- Holds a terminal box for user signals and air on the right side of a welding robot's upper arm, and steadies the cable that feeds it.
- Datum: the rear one of two M8 threaded bosses; x forward, y up, in mm. The front boss is at (122, 0). Their faces are flush and stand 1 mm clear of the arm's ribs, and 5 mm clear of the wall between them.
- Terminal box: 56 wide, 120 high, 62 deep, 0.4 kg, centred at (190, −26). Its back has two M5 threads, 45 above and below centre.
- Behind the box there is free space for screw heads.
- A clip for the 12 mm cable belongs at (16, −40), held by one M5 screw from outside.
- Allow a 100 N tug on the box, square to the arm's side.
- Spatter; 1,200 a year

All the fixing points lie in one plane, so a flat plate does it, with no bend to hold to an angle. I laser-cut it from 4.76 mm S235, tumble it and paint it.

The box hangs 68 mm ahead of the front boss. A 100 N tug there gives 6.8 Nm, and the plate's neck is 28 mm high: 6,800 / 106 = 64 MPa beside the bolt hole. Across the hole itself about 95 MPa remains, safe for mild steel.

The outline ends in a round at each outer hole and joins these with hollow curves of 20 and 30 mm, so the neck has no sharp corner. The upright behind the box is 24 mm wide, narrower than the box, and hides behind it.

The box's screws enter from behind through 5.5 mm holes. The arm is too close behind the clip for a nut, so that hole is tapped M5 in the plate. Two 9 mm holes take the M8 bolts.

The part in build123d (millimetres):

```python
"""Box bracket. x runs forward, y up and z outward from the bosses' faces; the rear boss, the brief's datum, is at (8, 120, 0)."""

import math
from build123d import *

def polar(radius, angle, about=(0, 0)):
    return about[0] + radius * math.cos(math.radians(angle)), about[1] + radius * math.sin(math.radians(angle))


ELBOW_RISE = 120
CLEAR = {3: 3.4, 4: 4.5, 5: 5.5, 6: 6.6, 8: 9, 10: 11, 16: 18}
BEND_RADIUS = 8
BEND_K = 0.43
EQUIPMENT_BOSSES = (130, 8)
BOX_PLATE = 4.76
USER_BOX_AT = (198, 94)
USER_BOX_SCREWS = [(USER_BOX_AT[0], USER_BOX_AT[1] + z) for z in (45, -45)]
BOX_CLIP = (24, 80)


def outline(circles, grow=0, z=0):
    """A closed line of arcs and tangents, anticlockwise round the circles, as a belt would lie."""
    circles = [(x, y, r + grow) for x, y, r in circles]
    if len(circles) == 1:
        return Wire.make_circle(circles[0][2], Plane((*circles[0][:2], z)))
    pairs = list(zip(circles, circles[1:] + circles[:1]))
    normals = [math.degrees(math.atan2(b[1] - a[1], b[0] - a[0]) - math.acos((a[2] - b[2]) / math.dist(a[:2], b[:2]))) for a, b in pairs]
    edges = []
    for k, (a, b) in enumerate(pairs):
        sweep = (normals[k] - normals[k - 1]) % 360 - (360 if a[2] < 0 else 0)
        arc = [(*polar(a[2], normals[k - 1] + sweep * share, a), z) for share in (0, 0.5, 1)]
        edges += [Edge.make_three_point_arc(*arc), Edge.make_line(arc[2], (*polar(b[2], normals[k], b), z))]
    return Wire(edges)


def spun(points, plane=Plane.XY):
    """The solid of revolution of a half section (r, z); a third number rounds that corner."""
    face = Face(Wire.make_polygon([(p[0], 0, p[1]) for p in points]))
    for r, z, radius in (p for p in points if len(p) == 3):
        face = face.fillet_2d(radius, [face.vertices().sort_by_distance((r, 0, z))[0]])
    return plane.location * Solid.revolve(face, 360, Axis.Z)


def cut(*solids):
    add(list(solids), mode=Mode.SUBTRACT)


def bore(plane, points, d, mouth, end, lead_in=0):
    """Cuts holes from level mouth to level end of the plane."""
    way = math.copysign(1, end - mouth)
    rim = [(d / 2 + lead_in, mouth), (d / 2, mouth + way * lead_in)] if lead_in else [(d / 2, mouth)]
    one = spun([(0, mouth), *rim, (d / 2, end), (0, end)])
    cut(*[plane.location * Pos(*at) * one for at in points])


def block(x, y, z):
    """A box between two values on each axis."""
    return Solid.make_box(abs(x[1] - x[0]), abs(y[1] - y[0]), abs(z[1] - z[0]), Plane((min(x), min(y), min(z))))


def blank(circles, *holes):
    """A flat outline with round holes (points, diameter)."""
    return Face(outline(circles), [outline([(*at, d / 2)]) for points, d in holes for at in points])


def bend_allowance(thickness, angle):
    return math.radians(angle) * (BEND_RADIUS + BEND_K * thickness)


def flap_place(thickness, angle):
    """Where the part of a flat beyond its bend line x = 0 goes when it is folded up."""
    half = bend_allowance(thickness, angle) / 2
    return Pos(-half, 0, thickness + BEND_RADIUS) * Rot(0, -angle, 0) * Pos(-half, 0, -thickness - BEND_RADIUS)


def folded(flat, thickness, angle):
    """Adds a sheet that is folded up along x = 0."""
    half, sheet, far = bend_allowance(thickness, angle) / 2, Solid.extrude(flat, (0, 0, thickness)), (-500, 500)
    fixed, flap = (sheet & block((-500, -half), far, far)).solid(), (sheet & block((half, 500), far, far)).solid()
    add(fixed)
    revolve(fixed.faces().sort_by(Axis.X)[-1], Axis((-half, 0, thickness + BEND_RADIUS), (0, -1, 0)), angle)
    add(flap_place(thickness, angle) * flap)


def plate(flat, thickness, bend=0):
    with BuildPart() as sheet:
        if bend:
            folded(flat, thickness, bend)
        else:
            extrude(flat, thickness, dir=(0, 0, 1))
    return sheet.part


def box_bracket_flat():
    (x, top), (_, low) = USER_BOX_SCREWS
    circles = [(x, low, 12), (x, top, 12), (EQUIPMENT_BOSSES[0], ELBOW_RISE + 44, -30), (EQUIPMENT_BOSSES[1], ELBOW_RISE, 14),
               (*BOX_CLIP, 10), (BOX_CLIP[0] + 32, ELBOW_RISE - 34, -20), (x - 34, ELBOW_RISE - 34, -20)]
    return blank(circles, ([(x, ELBOW_RISE) for x in EQUIPMENT_BOSSES], CLEAR[8]), (USER_BOX_SCREWS, CLEAR[5]))


with BuildPart() as bracket:
    add(plate(box_bracket_flat(), BOX_PLATE))
    bore(Plane.XY, [BOX_CLIP], 5, 0, BOX_PLATE)

result = bracket.part
```
